In a grease pump, this plate divides the reservoir from the pump chamber below and carries the shaft's upper bearing. Heights are from its seat in the body.

- Body: a recess 154 mm across and 5.5 mm deep, open inside 143 mm. Four M4 threads at 63 mm radius, at 60, 120, 240 and 300°. A 150 x 2 O-ring seals the joint.
- Reservoir tube: stands at 5.5 mm, 152 mm outside, bored to 147 mm for 16 mm. A 140 x 3 O-ring seals its bore.
- Bearing 6000 (26 x 8 mm), from 4 to 12 mm. Side load up to 870 N. The motor fixes the shaft's height and centre.
- A paddle turns at 18 mm and tends to carry the grease round with it.
- NLGI 2 grease must pass down at 5.6 cm³/min.
- A cam turns below: nothing may reach under the seat.
- -25 to 70 °C.
- 2,000 a year.

Grease has to sink through this part while it holds a bearing and seals two joints. One aluminium pressure die casting does all of that; its underside, rim, spigot, O-ring groove and bearing seat are then turned in one chucking, gripped inside the spigot, so they run true to each other. The groove is an undercut that the die could not release.

The 4 mm floor has 54 holes, 8 mm wide at the top and 7.4 mm below, so the die's pins draw out. They total about 2,300 mm², and the grease needs to creep at only 5,600 / 2,300 = 2.4 mm a minute. Six ribs, 8 mm high, stop it from circling with the paddle.

The hub's bore has no shoulder, because the motor already fixes the shaft's height. The rim is 153.85 mm in the 154 mm recess, and the screw holes are 4.5 mm, so the shaft can centre the plate before the screws are tightened.

A 146.5 mm spigot enters the tube. Its 142.2 mm groove squeezes the 3 mm cord by 20%. Under the rim, a 1.5 mm high rebate squeezes the 2 mm cord by 25%.

The part in build123d (millimetres):

```python
"""Perforated plate."""

from math import cos, radians, sin, tan
from build123d import *

LEAD, LEAD_ANGLE = 1, 60  # a lead-in widens a bore by so much, at this included angle
BODY_TOP = 57
PORT_Z = 39.5
REGISTER_Z = 51.5
TUBE_D = 152
SOCKET_D = 147
TUBE_CORD = 3
PLATE_CORD = 2
GROOVE_D, GROOVE_W, GROOVE_LAND = SOCKET_D - 2 * 0.8 * TUBE_CORD, 4, 2  # squeezes the cord by 20%
REBATE_D, REBATE_H = 148.4, 0.75 * PLATE_CORD  # squeezes the cord by 25%
REGISTER_D = TUBE_D + 2
SPIGOT_D = SOCKET_D - 0.5
SPIGOT_ID = 136
PLATE_SPIGOT = 11
PLATE_T = 4
RIBS = 6
RIB_T = 3
RIB_H = 8
HUB_D = 35
PLATE_SCREW_R = 63
PLATE_HOLE = 4.5
FEED_D, FEED_PITCH, FEED_RINGS, BOSS_ANGLES = 8, 13, (2, 3, 4), (60, 120, 240, 300)
PLATE_D, RIM_H = REGISTER_D - 0.15, BODY_TOP - REGISTER_Z
PLATE_H = RIM_H + PLATE_SPIGOT
PLATE_GROOVE = PLATE_H - GROOVE_LAND - GROOVE_W
PLATE_SCREWS = [(PLATE_SCREW_R * cos(radians(a)), PLATE_SCREW_R * sin(radians(a))) for a in BOSS_ANGLES]
CAM_L = 20
SPACER_L = 6
BEARING_D = 26
BEARING_W = 8
BEARING_Z = PORT_Z + CAM_L / 2 + SPACER_L
HUB_H, HUB_SEAT = BEARING_Z + BEARING_W + 1.5 - REGISTER_Z, BEARING_D - 0.01
DOWN = (Align.CENTER, Align.CENTER, Align.MAX)
PLATE_FOOT = [(REBATE_D, 0), (REBATE_D, REBATE_H), (PLATE_D, REBATE_H), (PLATE_D, RIM_H)]
PLATE_TOP = [(SPIGOT_D, RIM_H), (SPIGOT_D, PLATE_GROOVE), (GROOVE_D, PLATE_GROOVE), (GROOVE_D, PLATE_GROOVE + GROOVE_W),
             (SPIGOT_D, PLATE_GROOVE + GROOVE_W), (SPIGOT_D, PLATE_H - 0.5), (SPIGOT_D - 1, PLATE_H)]


def half(outline, rounds=()):
    """The half section of a round outline; rounds gives its first corners their radii."""
    with BuildSketch(Plane.XZ) as section:
        Polygon((0, outline[0][1]), *[(d / 2, z) for d, z in outline if d], (0, outline[-1][1]), align=None)
        for (d, z), r in zip(outline, rounds):
            fillet(section.vertices().sort_by_distance((d / 2, z))[0], r)
    return section.sketch


def countersink(mouth, d, angle=LEAD_ANGLE):
    with BuildPart() as cone:
        revolve(half([(0, -d / 2 / tan(radians(angle / 2))), (d, 0)]))
    add(mouth * cone.part, mode=Mode.SUBTRACT)


def plate_blank(outline):
    """Hub, ribs and feed holes, inside a round outline."""
    with BuildPart() as field:
        revolve(half([(SPIGOT_ID, PLATE_T), (SPIGOT_ID + 1.2, PLATE_H)]))
        revolve(half([(HUB_D, PLATE_T), (HUB_D - 1, HUB_H)]), mode=Mode.SUBTRACT)
        with BuildSketch(Plane.XY.offset(PLATE_T)):  # ribs keep the grease from circling with the paddle
            with PolarLocations((SPIGOT_ID + HUB_D) / 4, RIBS, 180 / RIBS):
                Rectangle((SPIGOT_D - HUB_D) / 2, RIB_T)
        extrude(amount=RIB_H, taper=3, mode=Mode.SUBTRACT)
        fillet(field.edges().group_by(Axis.Z)[0], 0.8)
    with BuildPart() as plate:
        revolve(half(outline))
        add(field, mode=Mode.SUBTRACT)
        for n in FEED_RINGS:
            with Locations((0, 0, PLATE_T)), PolarLocations(n * FEED_PITCH, n * RIBS, 180 / RIBS * (1 + 1 / n)):
                Cone(FEED_D / 2 - 0.4, FEED_D / 2, PLATE_T + 1, align=DOWN, mode=Mode.SUBTRACT)
    return plate.part


with BuildPart() as plate:
    add(plate_blank(PLATE_FOOT + PLATE_TOP))
    Hole(HUB_SEAT / 2)  # K7 for bearing 6000; no shoulder, since the motor locates the shaft
    countersink(Pos(Z=HUB_H), HUB_SEAT + LEAD)
    with Locations(PLATE_SCREWS):
        Hole(PLATE_HOLE / 2)

result = plate.part
```
